The lower half of a disposable tissue cassette keeps 0.45 mm fragments in while formalin, ethanol, xylene and 65 °C wax flow through, then backs a wax block gripped 40 mm apart at 60 N; 5,000,000 a year are needed, from suppliers whose broad walls need 0.8 mm. From the middle of the nose's lower edge (x rearward, z up), it shares a 41 x 28.5 x 6 mm envelope with a lid 26.8 mm wide and 0.8 mm thick, flush at z 6, whose rim fills x 12.7 to 36.4 and y ±12.9, and whose pad, over x 8.4 to 13.2 and y ±12.8, has its underside at z 4.9. The lid drops in from above, turns on domes of 0.7 mm radius at x 9.3, z 3.8 that reach y ±13.23 from wings at ±12.8 with 1.45 mm heels, must stay where opened, has a 16.6 mm tab, and latches with a 3 mm wide barb, tip at x 37.45, top at z 3.05.

Acetal bears all four liquids, and injection moulding forms mesh, hinge seats and catch in one shot. The floor mesh is 0.8 mm thick, the suppliers' limit. Its 672 openings are 0.38 mm square outside and 0.39 mm at the sample, so the posts draw.

The room's 24 x 26.2 mm mouth leaves the lid's rim 0.2 mm at the front and sides but 0.1 mm at the rear, which keeps the barb under the catch. That catch overhangs the rear wall by 0.5 mm; a vent below it lets steel form its underside.

Arches overlap the domes by 0.33 mm. Their sockets run out through the floor, avoiding side cores. Saddles carry the heels with 0.05 mm of play. Round ribs pinch the wings by 0.18 mm beyond 30°; below that the lid can fall shut.

Beside the sockets each side wall keeps about 0.75 x 6 mm, so the clamp's direct stress is 60 / 9 = 7 MPa, before bending.

The model, in build123d:

```python
"""Base."""

from math import copysign, cos, radians, tan
from build123d import *

LENGTH, WIDTH, HEIGHT, BODY_LENGTH = 41, 28.5, 6, 40.1
NOSE_HEIGHT, LABEL_ANGLE = 1.1, 45
CREASE_LOW, CREASE_HIGH, NOSE_TAPER = 4.5, 5.5, 0.25
LUG_INNER, LUG_UNDERSIDE, LUG_LAND, LUG_BEVEL = 9.6, 3.5, 1, 0.5
WALL, PLATE = 0.9, 0.8
EDGE_R, NOSE_R, CORNER_R, INSIDE_R = 0.3, 1.5, 0.9, 0.25
DRAFT, SIDE_DRAFT, SHUT_OFF = 1, 1.5, 3
OPENING, MESH_MARGIN = 0.38, 0.03
POST_DRAFT = 0.5  # the rated opening is the narrowest, at the outer face
MESH = 0.8
MESH_STEP = 0.05  # the frame stands this far below the mesh
MIDDLE, SPINE = 24.5, 1
VENT_FRONT, VENT_REAR, VENT_PITCH, VENT_COUNT = 9.2, 11.4, 1.54, 16
FLOOR_VENT = 0.65
GATE_DIMPLE = 1.7
GATE_DEPTH = 0.25
SEAT, SEAT_REAR = HEIGHT - PLATE, 38
SEAT_WIDTH = 27.1
SLOT_FRONT, SLOT_REAR = 5.3, 6
SLOTS = [(-10.9, 4.6), (-6.1, 3.3), (0, 7.2), (6.1, 3.3), (10.9, 4.6)]  # middle and length
HOLLOW_WIDTH = 24.4  # at the front of the hollow under the label
BAY_FRONT = 6.8
BAY_WIDTH = 26.7
ROOM_LENGTH, ROOM_WIDTH = 24, 26.2
ROOM_FRONT, ROOM_REAR = MIDDLE - ROOM_LENGTH / 2, MIDDLE + ROOM_LENGTH / 2
BAY_REAR, REAR_WALL = ROOM_FRONT - WALL, ROOM_REAR + WALL
FLOOR, RIB_TOP, CROSS_RIB = MESH_STEP + MESH, 1.2, 1.4
FLOOR_MESH, FLOOR_PITCH = (12, 14), (0.95, 0.9)
FLOOR_SPACING = (12.4, 13.3)
FINGER_WIDTH, FINGER_FLOOR, RAMP_TOP, RAMP_FOOT = 17.6, 3.5, 38.6, 1
REAR_VENT_Y, REAR_VENT_WIDTH, LATCH_VENT_WIDTH, LATCH_VENT_REAR = 5.8, 3.8, 5, 39.1
LAND = 0.5  # blunts the edge where a vent breaks through the ramp
CORING_Y, CORING_WIDTH = 11.3, 3.4  # corner blocks cored from below
DRAIN_Y, DRAIN_WIDTH = 9.5, 2  # opens the top of each coring into the finger bay
EJECTOR_X, EJECTOR_Y, EJECTOR, EJECTOR_DEPTH = 39.6, 11.5, 2, 0.05
BEAD_X, BEAD_Z, BEAD_LENGTH, BEAD_R, BEAD_HEIGHT = 34, 3.5, 3.4, 0.3, 0.12
LID_PLAY = 0.3
PANEL_FLOOR = 5.7
PAD = PANEL_FLOOR - MESH  # underside of the lid's mesh, and of the lid's pad, which lands on the partition
PIVOT_X, PIVOT_Z = 9.3, 3.8
WING = 0.8
WING_SPAN = 25.6
HEEL_R = 1.45
HEEL_PLAY = 0.05
SADDLE_FRONT = 9.2
SIDE_PLAY = 0.1
SOCKET_R, SOCKET_DEPTH, CREST_R, ARCH_R = 0.65, 0.45, 0.8, 1.3  # the arch's flank slopes, so that a dome can't lodge on it
RELIEF, RELIEF_WIDTH = 0.25, 24.8  # bevels the front wall, so that only the lid's edges lever on it
CREST_Y = WING_SPAN / 2 + SIDE_PLAY
SADDLE_WIDTH = WING + SIDE_PLAY  # the saddle joins the arch's leg and the friction rib with no slit
BRAKE_X, BRAKE_Z, BRAKE_R = 10.5, 3.3, 0.45
PINCH = 0.2  # a side, drawn as overlap; in truth the wings spring inward
CATCH, CATCH_Z, CATCH_LAND, HOLD_ANGLE, LEAD_IN = 0.5, 3.15, 0.3, 5, 28
WINDOW_WIDTH = 4.3
SIDES = (-1, 1)


def slope(angle):
    return tan(radians(angle))


def strip(front, rear, width, y=0, radius=0):
    """A rectangle between two places along the cassette."""
    face = Face.make_rect(rear - front, width, Plane(((front + rear) / 2, y, 0)))
    return face.fillet_2d(radius, face.vertices()) if radius else face


def drafted(outlines, start, end, angle=DRAFT):
    """Outlines drawn from one height to another, narrowing by the draft angle."""
    solids = [Solid.extrude(Pos(Z=start) * face, (0, 0, end - start)) for face in outlines]
    neutral = Plane((0, 0, start), z_dir=(0, 0, copysign(1, end - start)))
    return [solid.draft(solid.faces().filter_by(Axis.Z, reverse=True), neutral, angle) for solid in solids]


def across(profile, width, y=0):
    """A side profile of (x, z) corners, drawn across the cassette."""
    return Solid.extrude(Face(Wire.make_polygon([(x, y - width / 2, z) for x, z in profile])), (0, width, 0))


def add_mesh(count, pitch, spacing, inside, outside):
    """Sets four panels into the piece being built. Each opening has its rated size at the outer face."""
    low = min(inside, outside)
    field = Face.make_rect(*[(n - 1) * step + OPENING + 2 * MESH_MARGIN for n, step in zip(count, pitch)])
    sheet = Solid.extrude(Pos(Z=low) * field, (0, 0, MESH))
    with BuildPart() as panel:
        add(sheet)
        with GridLocations(*pitch, *count):
            add(drafted([Face.make_rect(OPENING, OPENING)], outside, inside, -POST_DRAFT), mode=Mode.SUBTRACT)
    with Locations((MIDDLE, 0)), GridLocations(*spacing, 2, 2):
        add([sheet, *drafted([field], low, low - MESH_STEP, -DRAFT)], mode=Mode.SUBTRACT)
        add(panel.part)


def vent_slots(width):
    with BuildSketch() as slots:
        with Locations(((VENT_FRONT + VENT_REAR) / 2, 0)):
            with GridLocations(0, VENT_PITCH, 1, VENT_COUNT):
                Rectangle(VENT_REAR - VENT_FRONT, width)
            Rectangle(LENGTH, SPINE, mode=Mode.SUBTRACT)
    return slots.faces()


def gate_dimple(face, floor):
    """A dimple that keeps the gate's vestige below the face."""
    return drafted([Pos(MIDDLE, 0) * Face(Wire.make_circle(GATE_DIMPLE / 2))], face, floor, 20)


def nose_hollow():
    """Five pockets under the label, each open at the top as a slot."""
    under = NOSE_HEIGHT - WALL / cos(radians(LABEL_ANGLE))
    roof = [(x, under + x * slope(LABEL_ANGLE)) for x in (WALL, SLOT_FRONT)]
    side_view = across([(WALL - 0.05, 0), *roof, (SLOT_FRONT + 0.02, HEIGHT), (MIDDLE, HEIGHT), (MIDDLE, 0)], WIDTH)
    plan = Face(Wire.make_polygon([(0, -HOLLOW_WIDTH / 2), (SLOT_REAR + WALL, -WIDTH / 2), (SLOT_REAR + WALL, WIDTH / 2), (0, HOLLOW_WIDTH / 2)]))
    pockets = drafted([strip(0, SLOT_REAR, length, y) for y, length in SLOTS], HEIGHT, 0, -DRAFT / 2)
    return [pocket & side_view & drafted([plan], 0, HEIGHT)[0] for pocket in pockets]


def rear_vents():
    """The rear edge, width and middle of each vent in the finger bay."""
    return [(LATCH_VENT_REAR, LATCH_VENT_WIDTH, 0), *[(RAMP_TOP, REAR_VENT_WIDTH, side * REAR_VENT_Y) for side in SIDES]]


def finger_bay():
    """The notch between the corner blocks, whose floor slopes away under the lid's tab, with a land behind each vent."""
    wall = REAR_WALL - (HEIGHT - FINGER_FLOOR) * slope(DRAFT / 2)
    ramp = [(wall, HEIGHT), (REAR_WALL, FINGER_FLOOR), (RAMP_TOP, FINGER_FLOOR), (BODY_LENGTH, RAMP_FOOT), (LENGTH, RAMP_FOOT), (LENGTH + 1, HEIGHT)]
    bay = drafted([strip(MIDDLE, 2 * LENGTH, FINGER_WIDTH)], HEIGHT, 0, SHUT_OFF)[0] & across(ramp, WIDTH)
    fall = (FINGER_FLOOR - RAMP_FOOT) / (BODY_LENGTH - RAMP_TOP)
    for rear, width, y in rear_vents():
        land = FINGER_FLOOR - (rear + LAND - RAMP_TOP) * fall
        bay += drafted([strip(rear - LAND, BODY_LENGTH, width + LAND / 2, y)], land, FINGER_FLOOR, -SHUT_OFF)
    return bay


def arch(radius, lean, y):
    """A round-topped outline about the pivot, on the near side. Its legs spread down to the underside."""
    spread = radius + PIVOT_Z * slope(lean)
    with BuildSketch(Plane.XZ.offset(y)) as outline:
        with BuildLine():
            top = CenterArc((PIVOT_X, PIVOT_Z), radius, 0, 180)
            Polyline(top @ 1, (PIVOT_X - spread, 0), (PIVOT_X + spread, 0), top @ 0)
        make_face()
    return outline.sketch.face()


def sockets():
    """The slots under the arches. They run out through the floor, so that they draw with no undercut."""
    top, back = PIVOT_Z + CREST_R, CREST_Y + SOCKET_DEPTH
    end_view = [(CREST_Y, top), (CREST_Y - top * slope(SHUT_OFF), 0), (back + top * slope(DRAFT / 2), 0), (back, top)]
    slot = Solid.extrude(Face(Wire.make_polygon([(0, -y, z) for y, z in end_view])), (MIDDLE, 0, 0))
    slot &= Solid.extrude(arch(SOCKET_R, SHUT_OFF, 0), (0, -WIDTH, 0))
    return [slot, slot.mirror(Plane.XZ)]


half = WIDTH / 2
foot = half - HEIGHT * slope(SIDE_DRAFT)
label = Plane((0, 0, NOSE_HEIGHT), z_dir=(-slope(LABEL_ANGLE), 0, 1))
with BuildPart() as base:
    # Body and label face; ahead of a crease the flanks draw in toward the nose
    add(drafted([strip(-(HEIGHT - NOSE_HEIGHT) * slope(SIDE_DRAFT), BODY_LENGTH, WIDTH)], HEIGHT, 0, SIDE_DRAFT))
    low, high, tip = Vector(CREASE_LOW, foot, 0), Vector(CREASE_HIGH, half, HEIGHT), Vector(0, foot - NOSE_TAPER, 0)
    flank = (high - low).cross(tip - low)
    for side in SIDES:
        split(bisect_by=Plane((low.X, side * low.Y, 0), z_dir=(flank.X, side * flank.Y, flank.Z)))
    upright = base.edges().filter_by(lambda e: e.bounding_box().size.Z > HEIGHT / 2).sort_by(Axis.X)
    fillet(upright[:2], NOSE_R)
    fillet(upright[-2:], CORNER_R)
    split(bisect_by=label, keep=Keep.BOTTOM)
    levels = base.faces().sort_by(Axis.Z)
    fillet(set(levels[0].edges() + levels[-1].edges() + base.faces().filter_by(label).edges()), EDGE_R)
    add(nose_hollow(), mode=Mode.SUBTRACT)

    # Rear lugs, bevelled underneath
    with BuildPart(mode=Mode.PRIVATE) as lug:
        add(drafted([strip(SEAT_REAR, LENGTH, half - LUG_INNER, (half + LUG_INNER) / 2)], HEIGHT, LUG_UNDERSIDE, SIDE_DRAFT))
        end = lug.faces().sort_by(Axis.X)[-1]
        chamfer(end.edges().sort_by(Axis.Z)[0], HEIGHT - LUG_LAND - LUG_UNDERSIDE, LUG_BEVEL, reference=end)
        fillet(lug.edges().filter_by(lambda e: e.center().X > BODY_LENGTH and e.bounding_box().size.Z > EDGE_R), CORNER_R)
        fillet(lug.edges().group_by(Axis.Z)[-1].sort_by(Axis.X)[1:], EDGE_R)
    add([lug.part, lug.part.mirror(Plane.XZ)])

    # Lid seat, and the front bay with the hinge's arches, saddles and friction ribs
    add(drafted([strip(BAY_FRONT, SEAT_REAR, SEAT_WIDTH)], HEIGHT, SEAT), mode=Mode.SUBTRACT)
    add(drafted([strip(BAY_FRONT + PLATE * slope(DRAFT), BAY_REAR, BAY_WIDTH)], SEAT, FLOOR), mode=Mode.SUBTRACT)
    add(drafted(vent_slots(FLOOR_VENT), FLOOR, 0), mode=Mode.SUBTRACT)
    with BuildPart(mode=Mode.PRIVATE) as bearing:
        loft([arch(ARCH_R, DRAFT, BAY_WIDTH / 2), arch(CREST_R, DRAFT, CREST_Y)], ruled=True)
        add(drafted([strip(SADDLE_FRONT, BRAKE_X, SADDLE_WIDTH, SADDLE_WIDTH / 2 - CREST_Y)], PIVOT_Z - HEEL_R - HEEL_PLAY, FLOOR, -DRAFT))
        with Locations((BRAKE_X, -(WING_SPAN / 2 - PINCH + BRAKE_R), BRAKE_Z)):
            Sphere(BRAKE_R, arc_size1=0, align=None)
            Cone(BRAKE_R + BRAKE_Z * slope(DRAFT / 2), BRAKE_R, BRAKE_Z, align=(Align.CENTER, Align.CENTER, Align.MAX))
    add([bearing.part, bearing.part.mirror(Plane.XZ)])
    add(sockets(), mode=Mode.SUBTRACT)
    add(across([(BAY_FRONT - RELIEF, HEIGHT), (BAY_FRONT + RELIEF, HEIGHT), (BAY_FRONT + RELIEF, HEIGHT - 2 * RELIEF)], RELIEF_WIDTH), mode=Mode.SUBTRACT)

    # Compartment, its crossing ribs, and a bead in each side wall
    room = drafted([strip(ROOM_FRONT, ROOM_REAR, ROOM_WIDTH)], SEAT, FLOOR)[0]
    add(room.fillet(INSIDE_R, room.edges() - room.edges().group_by(Axis.Z)[-1]), mode=Mode.SUBTRACT)
    add(drafted([strip(VENT_REAR, ROOM_FRONT + INSIDE_R, WING_SPAN + LID_PLAY)], SEAT, PAD), mode=Mode.SUBTRACT)  # the partition ends under the lid's pad
    ribs = [strip(ROOM_FRONT, ROOM_REAR, SPINE), strip(MIDDLE - CROSS_RIB / 2, MIDDLE + CROSS_RIB / 2, ROOM_WIDTH)]
    add(drafted(ribs, FLOOR, RIB_TOP))
    with BuildPart(mode=Mode.PRIVATE) as bead:
        Cylinder(BEAD_R, BEAD_LENGTH, rotation=(0, 90, 0))
        fillet(bead.edges().filter_by(GeomType.CIRCLE), INSIDE_R)
    wall = ROOM_WIDTH / 2 - (SEAT - BEAD_Z) * slope(DRAFT)
    with Locations([(BEAD_X, side * (wall + BEAD_R - BEAD_HEIGHT), BEAD_Z) for side in SIDES]):
        add(bead.part)

    # Finger bay with three vents; the catch overhangs the middle one, and its lead-in bevels the wall's top
    add(finger_bay(), mode=Mode.SUBTRACT)
    add(drafted([strip(REAR_WALL, *vent) for vent in rear_vents()], FINGER_FLOOR, 0, -DRAFT), mode=Mode.SUBTRACT)
    root, edge, shoulder = REAR_WALL - CATCH, REAR_WALL + CATCH, CATCH_Z + CATCH_LAND
    lead_in = [(edge - CATCH_LAND * slope(DRAFT), shoulder), (edge - (SEAT - shoulder) * slope(LEAD_IN), SEAT)]
    catch = across([(root, CATCH_Z - 2 * CATCH * slope(HOLD_ANGLE)), (edge, CATCH_Z), *lead_in, (root, SEAT)], WIDTH)
    add(across([*lead_in, (edge, SEAT)], WIDTH) & drafted([strip(MIDDLE, LENGTH, LATCH_VENT_WIDTH)], SEAT, 0)[0], mode=Mode.SUBTRACT)
    add(catch & drafted([strip(MIDDLE, LENGTH, WINDOW_WIDTH)], SEAT, 0, -DRAFT)[0])

    # Coring of the corner blocks, vented into the finger bay; their ejector marks, gate and mesh
    corings = [strip(REAR_WALL, BODY_LENGTH - WALL, CORING_WIDTH, side * CORING_Y, INSIDE_R) for side in SIDES]
    drains = [strip(REAR_WALL, RAMP_TOP, DRAIN_WIDTH, side * DRAIN_Y) for side in SIDES]
    add(drafted(corings + drains, 0, SEAT - WALL), mode=Mode.SUBTRACT)
    with Locations([(EJECTOR_X, side * EJECTOR_Y, HEIGHT) for side in SIDES]):
        Cylinder(EJECTOR / 2, 2 * EJECTOR_DEPTH, mode=Mode.SUBTRACT)
    add(gate_dimple(0, GATE_DEPTH), mode=Mode.SUBTRACT)
    add_mesh(FLOOR_MESH, FLOOR_PITCH, FLOOR_SPACING, inside=FLOOR, outside=MESH_STEP)

result = base.part
```
